A camera robot's hollow column stands on a 670 mm turntable, and this foot joins the two. From the column's axis, x forward: the 4 mm shell is an eight-sided tube, 540 mm over four main faces that are 270 mm wide. The turntable has M10 threads 308 mm out on each diagonal, 55 mm to either side, and 12 mm dowels at y ±228 that stand 12 mm proud. Its two 22 mm access holes on a 350 mm circle must stay open. Two gussets stand outside the front left corner, with the farthest toe at (234, 232). Eight screws in the column's top, at x ±40 and ±88, y ±250, are driven from below with a straight key. A buffer stop tilts the column with about 4 kN m, and the drive twists it with 2.1 kN m. Six a year.

The tilting moment wants the screws far out, and they must be reached with the column in place. So the foot is a 12 mm plate of 5052-H32, laser cut and welded under the shell, with a lug outside each corner face for two M10 screws. At 313 mm from the axis, the worst screw sees about 4,000 / (8 × 0.313 / 2) = 3.2 kN.

The lugs end 322 mm out. The front left one rises to a blunt peak at 333 mm, because the gusset's toe stands 330 mm out. All of them stay inside the turntable's rim.

The two dowels carry the twist: 2,100 / 0.456 = 4.6 kN each, or 32 MPa on 12 × 12 mm. Their holes are reamed together with the turntable.

A 410 mm opening leaves the access holes free and lets the cables rise. Eight 20 mm holes pass the key for the upper screws, 6 mm clear of the shell.

The model, in build123d:

```python
"""Column foot. The shell stands on it; a lug for two screws stands out at each corner face, and furthest under the two gussets at the front left."""

import math
from build123d import *

X, Y, Z = Vector(1, 0, 0), Vector(0, 1, 0), Vector(0, 0, 1)
SIDES = (1, -1)
BELOW = (Align.CENTER, Align.CENTER, Align.MAX)
CLEAR = {3: 3.4, 4: 4.5, 5: 5.5, 6: 6.6, 8: 9, 10: 11, 12: 13.5}  # ISO 273 medium
PAD = 12
LOCATING_DOWEL = 12


def sin(degrees):
    return math.sin(math.radians(degrees))


def cos(degrees):
    return math.cos(math.radians(degrees))


def spot(x, y, z, normal=Z, along=None):
    """A place whose own z is the normal of the face that it lies on."""
    return Location(Plane((x, y, z), x_dir=along or (Y if abs(Vector(normal).X) > 0.9 else X), z_dir=normal))


def ring(circle, count, z=0, normal=Z, start=0):
    """A bolt circle about the z axis."""
    return [spot(circle / 2 * cos(start + 360 * k / count), circle / 2 * sin(start + 360 * k / count), z, normal) for k in range(count)]


def lifted(places, by):
    """The same places, moved along their own normals."""
    return [at * Pos(0, 0, by) for at in places]


def drill(places, d, depth):
    with Locations(*places):
        Cylinder(d / 2, depth, align=BELOW, mode=Mode.SUBTRACT)


def shape(points, radius=0):
    """A polygon with round corners; a third number gives a corner a radius of its own."""
    area = sum(a[0] * b[1] - b[0] * a[1] for a, b in zip(points, [*points[1:], points[0]]))
    with BuildSketch() as face:
        Polygon(*[p[:2] for p in (points if area > 0 else points[::-1])], align=None)
        for x, y, *own in points:
            if r := own[0] if own else radius:
                fillet(face.vertices().sort_by_distance((x, y, 0))[0], r)
    return face.sketch


def prism(plane, points, amount, radius=0, mode=Mode.ADD):
    """That polygon, laid on a plane and extruded along the plane's normal."""
    extrude(plane * shape(points, radius), amount=amount, dir=plane.z_dir, mode=mode)


COLUMN_SCREWS = [Rot(0, 0, 45 + 90 * k) * Pos(308, s * 55, 0) for k in range(4) for s in SIDES]  # outside the column's four corner faces
COLUMN_DOWELS = ring(456, 2, start=90)
FLAT, FACE = 270, 135  # half the octagon across flats; half a main face
CHEEK_SCREW_X = (-88, -40, 40, 88)
CHEEK_SCREW_Y = 250

plain, peaked = [(322, -75), (322, 75)], [(322, -75), (333, -20), (333, 20), (322, 75)]
quarter = lambda lug: [Vector(FLAT + 2, FACE + 3), *[Vector(*at).rotate(Axis.Z, 45) for at in lug], Vector(FACE + 3, FLAT + 2)]
outline = [tuple(at.rotate(Axis.Z, 90 * k))[:2] for k in range(4) for at in quarter(plain if k else peaked)]
with BuildPart() as foot:
    prism(Plane.XY, outline, PAD, 6)
    drill([Pos(0, 0, PAD)], 410, PAD)
    drill(lifted(COLUMN_SCREWS, PAD), CLEAR[10], PAD)
    drill(lifted(COLUMN_DOWELS, PAD), LOCATING_DOWEL, PAD)
    drill([Pos(x, s * CHEEK_SCREW_Y, PAD) for x in CHEEK_SCREW_X for s in SIDES], 20, PAD)  # a straight key reaches the screws in the column's top

result = foot.part
```
